In a flat winch motor the magnet ring turns round the outside of a planetary gear. This part carries the ring on the gear's sun shaft. Heights run along the shaft from the chassis' underside.

- Magnet ring: bore 33 mm, from 31 to 45 mm high. It is bonded, and needs a stop at its upper end.
- Ring gear, standing still: 29 mm outside, up to 41 mm high. A bronze retainer, 27.3 mm across with a 9.8 mm bore, is bonded into its top and covers the planets; its upper face, at 40.9 mm, is what jacking screws can push on.
- Sun shaft: 7.04 mm h5, with a shoulder at 41.7 mm.
- Bearing and its hub, 23 mm across, begin at 45.4 mm. Outside the hub the room ends at 48.5 mm.
- Torque: 0.5 N m rated, 0.68 N m peak, at up to 5,000 rpm, warm.
- The magnets pull hard toward the stator; the rotor must be lowered in and lifted out under control.
- 20 a year.

The gear has to fit inside, so the part is a thin cup over it. I turn it from 7075-T6, which is light to accelerate and strong enough for a press fit. One chucking can give bore, seat and rim a common axis.

The skirt is 32.96 mm outside and 30.2 mm inside. That leaves 0.02 mm a side for the bond and 0.6 mm to the ring gear. A rim 35.5 mm across stops the magnet ring at 45 mm.

The web is 3.3 mm thick, from the shaft's shoulder to 0.4 mm below the bearing. Its 7 mm H7 bore grips the shaft with 0.019 to 0.040 mm of interference, so there is no key to unbalance it.

Two M3 holes in the web, 12.5 mm from the axis, take jacking screws that let the rotor down against the magnets.

The part in build123d (millimetres):

```python
"""Rotor cup."""

import math
from build123d import *

RING_D = 29
MOTOR_STACK = 10
ROTOR_BORE = 33
ROTOR_L = 14
STACK_Z = 33
CUP_BORE, CUP_WEB_Z, CUP_SEAT_D, CUP_RIM, JACK_R = 30.2, 41.7, 7, (35.5, 1), 12.5


def sind(angle):
    return math.sin(math.radians(angle))


def cosd(angle):
    return math.cos(math.radians(angle))


def polar(radius, angles):
    return [(radius * cosd(a), radius * sind(a)) for a in angles]


ROTOR_Z = STACK_Z - (ROTOR_L - MOTOR_STACK) / 2
JACK_HOLES = polar(JACK_R, (0, 180))  # two M3 screws let the rotor down against the magnets' pull, and lift it out


def chamfered(profile):
    """The corners (radius, z) of a turned section that is given as (diameter, z) or (diameter, z, chamfer)."""
    corners, out = [Vector(p[0] / 2, p[1]) for p in profile], []
    for k, (p, here) in enumerate(zip(profile, corners)):
        near = (corners[k - 1], corners[(k + 1) % len(corners)])
        out += [here + (other - here).normalized() * p[2] for other in near] if len(p) > 2 else [here]
    return [(v.X, v.Y) for v in out]


def turned(profile):
    with BuildPart() as blank:
        with BuildSketch(Plane.XZ):
            Polygon(*chamfered(profile), align=None)
        revolve(axis=Axis.Z)
    return blank.part


CUP_TOP = ROTOR_Z + ROTOR_L
ROTOR_CUP = [(CUP_BORE, ROTOR_Z, 0.3), (ROTOR_BORE - 0.04, ROTOR_Z, 0.3), (ROTOR_BORE - 0.04, CUP_TOP), (CUP_RIM[0], CUP_TOP), (CUP_RIM[0], CUP_TOP + CUP_RIM[1]), (RING_D, CUP_TOP + CUP_RIM[1]), (RING_D, CUP_TOP),
             (CUP_SEAT_D, CUP_TOP), (CUP_SEAT_D, CUP_WEB_Z, 0.3), (CUP_BORE, CUP_WEB_Z)]

with BuildPart() as cup:
    add(turned(ROTOR_CUP))
    with Locations(*JACK_HOLES):
        Hole(1.5)

result = cup.part
```
